During assembly a wound stator is pushed over its rotor, and later runs with the wires on its front end close to a casting. Design the guard that covers those wires.
- It rests on a plastic rim, 4 mm above the stator, between radii 17.95 and 18.8.
- Four lugs stand on that rim at 72, 144, 216 and 288°. Each is 1.6 mm wide, as deep as the rim and 1 mm high.
- The wires cross at radii of 15.3 to 17, up to 3.8 mm above the stator.
- A Ø26 rotor passes through the middle; the stator's bore is Ø26.2.
- The casting's floor lies 7 mm above the stator, and its wall leaves Ø38.
- It must insulate at 24 V and about 90 °C.
- 2,000 a year.

A flat ring does the job, blanked with a matched punch and die from 0.5 mm polyester film. A steel-rule die is cheaper, but it can stray by 0.25 mm, and the notches have only 0.1 mm to spare at the lugs; a punch and die holds about 0.05 mm. The film insulates, bears the heat and stays flat across the 4.5 mm that it spans inward from the rim.

The outside is Ø37.7, so it covers the whole rim and has its full width for bonding. The Ø27 bore reaches well inside the innermost wire and still clears the rotor by 0.5 mm all round, so the rotor's edge meets the film before it can catch a wire.

Four round notches of Ø3, centred on radius 19.1, clear the lugs' inner corners by 0.1 mm. They place the ring and keep it from turning while the bond sets.

CAD program (FreeCAD, mm):

```python
"""Coil cover. z = 0 is its underside, which lies on the rim, 4 mm above the stator."""

import math
import FreeCAD as App
import Part
from FreeCAD import Vector

insulator_d = 37.7
lug_angles = (72, 144, 216, 288)
cover_thickness = 0.5
cover_bore = 27
lug_notch_d, lug_notch_r = 3, 19.1


def polar(r, degrees):
    return r * math.cos(math.radians(degrees)), r * math.sin(math.radians(degrees))


def notched_ring(bore, thickness):
    ring = Part.makeCylinder(insulator_d / 2, thickness)
    # the seam goes into the first notch, so that the rim between notches stays whole
    ring.rotate(Vector(0, 0, 0), Vector(0, 0, 1), lug_angles[0])
    cuts = [Part.makeCylinder(bore / 2, thickness)]
    for a in lug_angles:
        x, y = polar(lug_notch_r, a)
        cuts.append(Part.makeCylinder(lug_notch_d / 2, thickness, Vector(x, y, 0)))
    return ring.cut(cuts)


cover = notched_ring(cover_bore, cover_thickness)

result = cover
Part.show(result)
```
